This lower body half of a toy quadcopter carries four folding arms, a circuit board and a slide-in battery. Measured from mid-body on the seam, nose to −x, the arm eyes (5.8 mm bore, z −3.4 to 4.5) turn about (±54, ±46); the 12 mm wide arms open 54° off the centre line and fold 137° back in front, 110° forward behind, each held by a 6 mm wide spring leaf screwed on 21 mm inboard at z −5.3, while the upper half's bosses come down the hinge axes (3.3 mm, to z 1.6) and at (±36, ±22) (3.5 mm, to z −1) for 1.7 × 5 mm screws from below. The board's holes are at (±10, ±12.3), underside z 3; the battery, 28.9 mm wide at its front and 30.1 mm at its tail, enters from the tail to x −23.9, z −13.3 to −2.8 (over its runners, at y ±9, −13.8 to −2.2 by x 37), behind a 10 × 1.6 mm plug whose two pins reach back to x −18.7 at z −5.75; the battery's spring catch, 9 mm wide, snaps down to z −14.85 with its rear face at x 34.5, and a fingertip presses it in from below; a fingernail pulls the battery out by a lip under its tail, 14 mm wide, x 39.1 to 40.2, down to z −14.85; 3 mm lamps sit at (±28, ±20.5). Each rotor lifts 0.57 N, 55 mm from its hinge; 100,000 a year.

Bosses, posts and a closed battery bay in one thin piece call for moulded ABS. Everything pulls along z except the bay, so one slide forms it and leaves through the tail. The bay widens 0.55° a side to release that slide.

Each arm turns on a hollow post, 5.6 mm at its foot, which gives the eye 0.2 mm of play. The upper half's boss enters the post from above and its screw from below. Rotor lift bends the post by 0.57 × 55 = 31 N·mm, about 2 MPa at its foot, where the screw's well leaves a wall of roughly 1 mm.

Cheeks beside each spring leaf take its side load. Windows in the corners clear the sweep of the arms. The skin is 1.1 mm thick. Two windows in the bay's roof save weight, and sixteen slots in the belly let air to the battery. The floor stops short of the curved tail, so it has no feather edge and leaves 1.9 mm for a fingernail ahead of the battery's lip.

The model, in build123d:

```python
"""Lower shell."""

import math
from functools import cache
from itertools import accumulate
from build123d import *

def polar(radius, angle, x=0, y=0):
    return x + radius * math.cos(math.radians(angle)), y + radius * math.sin(math.radians(angle))


WALL, BODY_WALL = 1, 1.1
DRAFT = 1.5
BOSS_DRAFT = 0.7
SLIDE_DRAFT = 0.55
HINGE_X, HINGE_Y = 54, 46
ARM_ANGLE = 54
FRONT_FOLD, REAR_FOLD = 137, 110
CORNERS = {"front left": (-1, -1), "front right": (-1, 1), "rear left": (1, -1), "rear right": (1, 1)}
SCREW = (1.7, 5)
PILOT, CLEAR, HEAD_WELL, BOSS_D, WELL_D = 1.35, 1.9, 3.6, 3.5, 5.8
SPIGOT, SPIGOT_PLAY, SCREW_FLOOR = 1, 0.25, 1  # a boss enters its socket so far and with that play; the floor under a screw's head
SCREW_SEAT = -SPIGOT - SCREW_FLOOR
KNUCKLE_R, KNUCKLE_H = 7.6, 7.4
WING = [(0, 20.6, 9), (8, 20.7, 9), (15, 21.6, 9), (22.3, 24.5, 9), (29.5, 30.4, 8.4), (36.6, 37.6, 7), (42.7, 44.3, 6.1),
        *[(*polar(KNUCKLE_R, ARM_ANGLE + a, HINGE_X, HINGE_Y), 5.6) for a in (84, 56, 28, 0, -28, -56, -84)],
        (58.3, 39, 5.8), (56, 35.7, 6), (52, 30.1, 6.6), (48.5, 24.2, 7.8), (44.9, 17.2, 9), (40.5, 10.5, 9), (33, 3, 9), (24, -1.5, 9), (12, -3, 9), (0, -3, 9)]
WING_RISE, WING_DROP, WING_ROOT = 0.14, 0.06, 11  # the stubs deepen toward the fuselage, above and below
DECK, BELLY = 15, 15
FUSELAGE_RIM = [(-53, 0), (-52.6, 5.5), (-50.7, 9.9), (-47.5, 13.4), (-43.2, 16.1), (-37, 17.2),
                (-26, 17.2), (-10, 17.2), (6, 17.2), (20, 17.2), (31, 17.2), (37.5, 17.2),
                (41, 17.2), (43.1, 16.7), (43.8, 15.2), (43.1, 12.9), (41.5, 8.6), (40.2, 0)]
DECK_EDGE = [(-39, 0), (-39, 3.8), (-38.6, 7), (-37.8, 9.6), (-36, 11.6), (-32.5, 12.6), (-24, 12.8), (-11, 12.8), (1, 12.5), (11, 11.6), (18, 10.4), (22, 9.6),
             (24, 9), (25.2, 8.4), (26, 7.6), (26.5, 6.5), (27, 4.4), (27.2, 0)]
BELLY_EDGE = [(-38, 0), (-37.8, 4.2), (-37, 7.7), (-35.6, 10.5), (-33.4, 12.6), (-30, 13.6),
              (-23, 13.9), (-9, 13.9), (6, 13.9), (19, 13.9), (29, 13.9), (34.5, 13.9),
              (37.5, 13.9), (39.2, 13.7), (39.8, 12.9), (39.5, 11.2), (38.4, 7.6), (37.4, 0)]
ARM_W = 12
POST_D = 5.6
EYE_BOTTOM = -3.4
END_PLAY = 0.1
THRUST_FACE = EYE_BOTTOM - END_PLAY
POST_TOP, HINGE_BOSS_D, HINGE_BOSS_END = 4.4, 3.3, 1.6  # a boss of the upper shell is screwed down inside the post
HINGE_SEAT = HINGE_BOSS_END - SCREW_FLOOR
WINDOW_H = 4.8
STOP_H = 1.2
STOP_ANGLE = 45
STOP_LEAN = 3
THRUST_D = 7.6
LEAF_SCREW_X, LEAF_GUIDE_X, LEAF_W, LEAF_TOP, LEAF_PLAY = -21, -12, 6, -3.9, 0.1
LEAF_T = 1.4
CHEEK_T = 1.6
CHEEK_Y = 6.5
LEAF_SEAT = LEAF_TOP - LEAF_T
BODY_SCREW = (36, 22)
LAMP, LAMP_SEAT, LAMP_D, LAMP_PLAY = (28, 20.5), -4.6, 3, 0.1
LIP_L, LIP_Y = 12, 19.4  # locating lips at the waist
BAY_FRONT, BAY_W, BAY_TOP, BAY_FLOOR, BAY_R, BAY_ROOF, BAY_END = -24, 29.2, -2.6, -13.3, 2, -0.85, 1.1
ROOF_WINDOWS = [(-6.5, 6.5), (13.5, 33)]
BELLY_VENTS = [(x, s * 4.6) for x in (-18, -13.5, -9, -4.5, 4.5, 9, 13.5, 18) for s in (1, -1)]
PACK_PLAY = 0.15
PACK_TOP = BAY_TOP - PACK_PLAY
PACK_RIM = PACK_TOP - WALL
PACK_TAIL = 40.4
PACK_TAIL_R = 39
TONGUE_END = 34.5
TONGUE_W = 11
CATCH_WINDOW = 12
LATCH_PLAY = 0.3
SILL = 3.2
POWER_SOCKET = (7, 8, 4)
PIN_Z = PACK_RIM - POWER_SOCKET[2] / 2
PLUG_T, PLUG_W, PLUG_BOTTOM = 1.6, 10, -9
PLUG_X = BAY_FRONT - BAY_END - 0.1  # its rear face
BOARD_T = 1
BOARD_Z = 3
BOARD_TOP = BOARD_Z + BOARD_T
BOARD_SCREWS = [(sx * 10, sy * 12.3) for sx, sy in CORNERS.values()]


def lean(length, angle=BOSS_DRAFT):
    return abs(length) * math.tan(math.radians(angle))


def both_sides(half, across="y"):
    """The whole outline from its half, which starts and ends on the line of symmetry."""
    flip = (lambda p: (p[0], -p[1])) if across == "y" else (lambda p: (-p[0], p[1]))
    return half + [(*flip(p), flip(p[2]) if isinstance(p[2], tuple) else p[2]) for p in half[-2:0:-1]]


def hull(outline, height, wall=0.0, side=1, full=2.4, slope=(0, 0)):
    """A smooth half body on a clockwise rim at z = 0, above it or (side -1) below. Its sides lean in by the draft and round over into a flat top,
    which may slope. full: 2 gives an elliptic section, 4 a nearly square one; it may be a list, one for each point. With wall: the room inside."""
    rim = [Vector(x, y) for x, y, _ in outline]
    steps = [b - a for a, b in zip(rim, rim[1:] + rim[:1])]
    along = [(a / a.length ** 2 + b / b.length ** 2).normalized() for a, b in zip(steps[-1:] + steps, steps)]
    inward = [Vector(t.Y, -t.X) for t in along]
    crown = [Vector(*c) if isinstance(c, tuple) else p + n * c for p, n, (_, _, c) in zip(rim, inward, outline)]
    spacing, levels = [0, *accumulate(s.length for s in steps)], []
    powers = full if isinstance(full, list) else [full] * len(rim)
    for angle in range(0, 91, 10):
        (cos, sin), least, points = polar(1, angle), min(powers), []
        up = min(sin / (abs(cos) ** least + sin ** least) ** (1 / least), 1)
        for p, n, c, power in zip(rim, inward, crown, powers):
            q = c + (p + n * (wall + lean(height * up, DRAFT)) - c) * (1 - up ** power) ** (1 / power)
            points.append(Vector(q.X, q.Y, side * (height - wall + slope[0] * q.X + slope[1] * q.Y) * up))
        levels.append(Wire([Edge.make_spline(points, periodic=True, parameters=spacing)]))
    return Solid.make_loft(levels)


def post(d, root, tip, draft=BOSS_DRAFT):
    """A round boss or pin, d across at its tip and drafted toward its root."""
    return Solid.make_cone(d / 2 + lean(tip - root, draft), d / 2, abs(tip - root), Plane((0, 0, root), (1, 0, 0), (0, 0, tip - root)))


def pilot(d, mouth, end):
    """The cored hole for a thread-forming screw, d across where the thread grips."""
    return post(d - 2 * lean(abs(end - mouth) - 2.5, SLIDE_DRAFT), mouth, end, SLIDE_DRAFT)


def rod(d, z0, z1):
    return Solid.make_cylinder(d / 2, abs(z1 - z0), Plane((0, 0, min(z0, z1))))


def slab(x0, x1, y0, y1, z0, z1):
    return Solid.make_box(x1 - x0, y1 - y0, z1 - z0, Plane((x0, y0, z0)))


def between(*levels):
    """A solid with straight sides through polygons, each given as (corners, z)."""
    return Solid.make_loft([Wire.make_polygon([(x, y, z) for x, y in corners]) for corners, z in levels], ruled=True)


def rib(x0, x1, y0, y1, root, tip, draft=BOSS_DRAFT):
    """A block with these sizes at its tip, drafted toward its root."""
    return between(*[([(x0 - m, y0 - m), (x1 + m, y0 - m), (x1 + m, y1 + m), (x0 - m, y1 + m)], z) for m, z in ((lean(tip - root, draft), root), (0, tip))])


def turned(profile, angle=360):
    """A solid of revolution about z from its (radius, z) corners; a sector lies evenly about +x."""
    return Solid.revolve(Face(Wire.make_polygon([(*polar(r, -angle / 2), z) for r, z in profile])), angle, Axis.Z)


def hinge(corner):
    """The frame of an open arm: origin on its hinge, x along it."""
    sx, sy = CORNERS[corner]
    return Pos(sx * HINGE_X, sy * HINGE_Y) * Rot(0, 0, arm_angle(corner))


def arm_angle(corner):
    sx, sy = CORNERS[corner]
    return sy * (90 - sx * (90 - ARM_ANGLE))


def fold(corner):
    """The angle from open to folded, anticlockwise from above."""
    sx, sy = CORNERS[corner]
    return sx * sy * (FRONT_FOLD if sx < 0 else REAR_FOLD)


def screw_well(depth):
    """The hole for a screw that goes up into a boss, with the socket for that boss and the well for its head."""
    return rod(CLEAR, SCREW_SEAT - 1, 1).fuse(post(BOSS_D + SPIGOT_PLAY, 1, -SPIGOT, 3), post(HEAD_WELL, -depth, SCREW_SEAT))


BODY_SCREWS = [(sx * BODY_SCREW[0], sy * BODY_SCREW[1]) for sx, sy in CORNERS.values()]
LAMP_PLACES = [(sx * LAMP[0], sy * LAMP[1]) for sx, sy in CORNERS.values()]


@cache
def body_skin(side, wall=0.0):
    """Fuselage and four stubs, above (1) or below (-1) the seam."""
    rise = WING_RISE if side > 0 else WING_DROP
    outline = both_sides(WING, "x")
    full = [2.4 + 1.3 * min(max(y - 30, 0) / 14, 1) for _, y, _ in outline]  # squarer at the knuckles
    wing = hull(outline, KNUCKLE_H + rise * HINGE_Y, wall, side, full, (0, -rise)) & slab(-70, 70, WING_ROOT + wall, 60, -20, 20)
    rim = both_sides([(*p, c) for p, c in zip(FUSELAGE_RIM, DECK_EDGE if side > 0 else BELLY_EDGE)])
    fuselage = hull(rim, DECK, wall, 1, 2.8) if side > 0 else hull(rim, BELLY, wall, -1, 4)
    return fuselage.fuse(wing, wing.mirror(Plane.XZ))


def arm_window(corner, side):
    """What an arm sweeps out of a shell. Its two ends are the hard stops."""
    angle, hand, levels = abs(fold(corner)), math.copysign(1, fold(corner)), []
    for z, less in ((-0.5, 0), (STOP_H, 0.03), (WINDOW_H, 0.8)):
        w, centre = ARM_W / 2 + 0.03 - less, polar(lean(z + 0.5, STOP_LEAN) - 0.06, 90 - STOP_ANGLE)
        corners = [centre, polar(24, -STOP_ANGLE, *centre), polar(24, angle / 2), polar(24, angle, *polar(w, angle + 90)), polar(w, angle + 90)]
        levels.append(([(x, hand * y) for x, y in corners], side * z))
    return hinge(corner) * between(*levels)


def bay_grow(x):
    """The bay widens toward its mouth, so that the slide that forms it can leave."""
    return lean(x - BAY_FRONT, SLIDE_DRAFT)


def bay_tunnel(end=50):
    with BuildPart() as tunnel:
        for x in (BAY_FRONT, end):
            with BuildSketch(Plane.YZ.offset(x)) as section:
                with Locations((0, (BAY_TOP + BAY_FLOOR) / 2)):
                    Rectangle(BAY_W + 2 * bay_grow(x), BAY_TOP - BAY_FLOOR + 2 * bay_grow(x))
                fillet(section.vertices().group_by(Axis.Y)[0], BAY_R + bay_grow(x))
        loft(ruled=True)
    return tunnel.part


def bay_block(wall):
    """The bay with walls of that thickness."""
    half = [(BAY_FRONT - wall, BAY_W / 2 + wall), (50, BAY_W / 2 + bay_grow(50) + wall)]
    with BuildPart() as block:
        with BuildSketch(Plane.XY.offset(BAY_ROOF - BAY_END + wall)):
            Polygon(*half[::-1], *[(x, -y) for x, y in half], align=None)
        extrude(amount=-BELLY, taper=-BOSS_DRAFT)
    return block.part


def roof_openings():
    """The way down for the bay plug's pins, and two windows that save weight."""
    return [rib(PLUG_X - 0.5, BAY_FRONT + 7, -3, 3, 0.5, PIN_Z - 1.5, 3), *[rib(x0, x1, -13, 13, 0.5, BAY_TOP - 0.5, 3) for x0, x1 in ROOF_WINDOWS]]


def catch_window():
    end = TONGUE_END + LATCH_PLAY
    return rib(end - CATCH_WINDOW, end, -TONGUE_W / 2 - 1, TONGUE_W / 2 + 1, -BELLY - 1, BAY_FLOOR, 3)


def bay_sill():
    """The floor ends short of the rounded tail, so that it has no feather edge."""
    return Pos(PACK_TAIL + PACK_TAIL_R, 0) * post(2 * (PACK_TAIL_R + SILL), -BELLY - 1, BAY_FLOOR,
                                                  DRAFT) & slab(30, 50, -BAY_W / 2 + 1, BAY_W / 2 - 1, -BELLY - 1, BAY_FLOOR)


tip, socket = POST_D / 2 - lean(POST_TOP - THRUST_FACE, SLIDE_DRAFT), (HINGE_BOSS_D + SPIGOT_PLAY) / 2
with BuildPart() as room:
    add(body_skin(-1, BODY_WALL))
    add(bay_block(BAY_END), mode=Mode.SUBTRACT)
with BuildPart() as bosses:
    for corner in CORNERS:
        with Locations(hinge(corner)):
            add([post(THRUST_D, -KNUCKLE_H - 1, THRUST_FACE), Pos(LEAF_SCREW_X, 0) * post(WELL_D, -10, LEAF_SEAT)])
            add(turned([(0, THRUST_FACE), (POST_D / 2, THRUST_FACE), (tip, POST_TOP - 0.3), (tip - 0.3, POST_TOP), (0, POST_TOP)]))
            for s in (1, -1):  # cheeks that take the detent's side load
                cheek = sorted((s * (LEAF_W + LEAF_PLAY) / 2, s * CHEEK_Y))
                add(rib(LEAF_GUIDE_X - CHEEK_T / 2, LEAF_GUIDE_X + CHEEK_T / 2, cheek[0] + 0.02, cheek[1] - 0.02, -9, LEAF_TOP - 0.1, SLIDE_DRAFT))
    with Locations(*LAMP_PLACES):
        add(post(LAMP_D + 2.2, -10, LAMP_SEAT))
    with Locations(*BODY_SCREWS):
        add(post(WELL_D, -11, 0))
    with Locations(*BOARD_SCREWS):
        add(post(BOSS_D, BAY_ROOF - 0.3, BOARD_Z))
    for s in (1, -1):
        add(rib(-LIP_L / 2, LIP_L / 2, s * (LIP_Y - 0.55) - 0.5, s * (LIP_Y - 0.55) + 0.5, -7, 1.2))
        add(slab(-LIP_L / 2, LIP_L / 2, s * LIP_Y - 0.4, s * LIP_Y + 0.4, -7, 0))
    back = PLUG_X - PLUG_T - 0.1
    add(rib(back - BAY_END, BAY_FRONT - 0.5, -PLUG_W / 2 - 1.2, PLUG_W / 2 + 1.2, -BELLY + 0.5, BAY_ROOF))
with BuildPart() as openings:
    with Locations(*[hinge(corner) for corner in CORNERS]):
        add(turned([(0, HINGE_BOSS_END), (socket, HINGE_BOSS_END), (socket + 0.03, POST_TOP - 0.4), (socket + 0.3, POST_TOP), (0, POST_TOP)]))
        add([rod(CLEAR, 0, POST_TOP), post(HEAD_WELL, -KNUCKLE_H - 1, HINGE_SEAT)])
        with Locations((LEAF_SCREW_X, 0)):
            add([rod(CLEAR, -10, 0), post(HEAD_WELL, -10, LEAF_SEAT - SCREW_FLOOR)])
    with Locations(*LAMP_PLACES):
        add(post(LAMP_D + LAMP_PLAY, -10, LAMP_SEAT + 0.1))
    with Locations(*BODY_SCREWS):
        add(screw_well(11))
    with Locations(*BOARD_SCREWS):
        add(pilot(PILOT, BOARD_Z + 0.1, BOARD_TOP - SCREW[1] - 0.5))
    add(rib(back, PLUG_X + 0.05, -PLUG_W / 2 - 0.05, PLUG_W / 2 + 0.05, 0, PLUG_BOTTOM))  # the slot of the bay plug
    add(rib(back - 3, back + 0.5, -PLUG_W / 2 + 1.5, PLUG_W / 2 - 1.5, 0, PLUG_BOTTOM))
    add(rib(back - 3, PLUG_X, -PLUG_W / 2 + 1.7, PLUG_W / 2 - 1.7, PLUG_BOTTOM + 1, -BELLY + BODY_WALL + 0.3))
    with BuildSketch(Plane.XY.offset(-BELLY - 0.5)):
        with Locations(*BELLY_VENTS):
            SlotOverall(6, 2.2, rotation=90)
    extrude(amount=BELLY + BAY_FLOOR + 1)
    add([*roof_openings(), catch_window(), bay_sill(), bay_tunnel()])
with BuildPart() as shell:
    add(body_skin(-1))
    add(room.part, mode=Mode.SUBTRACT)
    add([arm_window(corner, -1) for corner in CORNERS], mode=Mode.SUBTRACT)
    add(bosses.part & body_skin(-1, WALL / 2).fuse(slab(-70, 70, -60, 60, 0, 6)))
    add(openings.part, mode=Mode.SUBTRACT)

result = shell.part
```
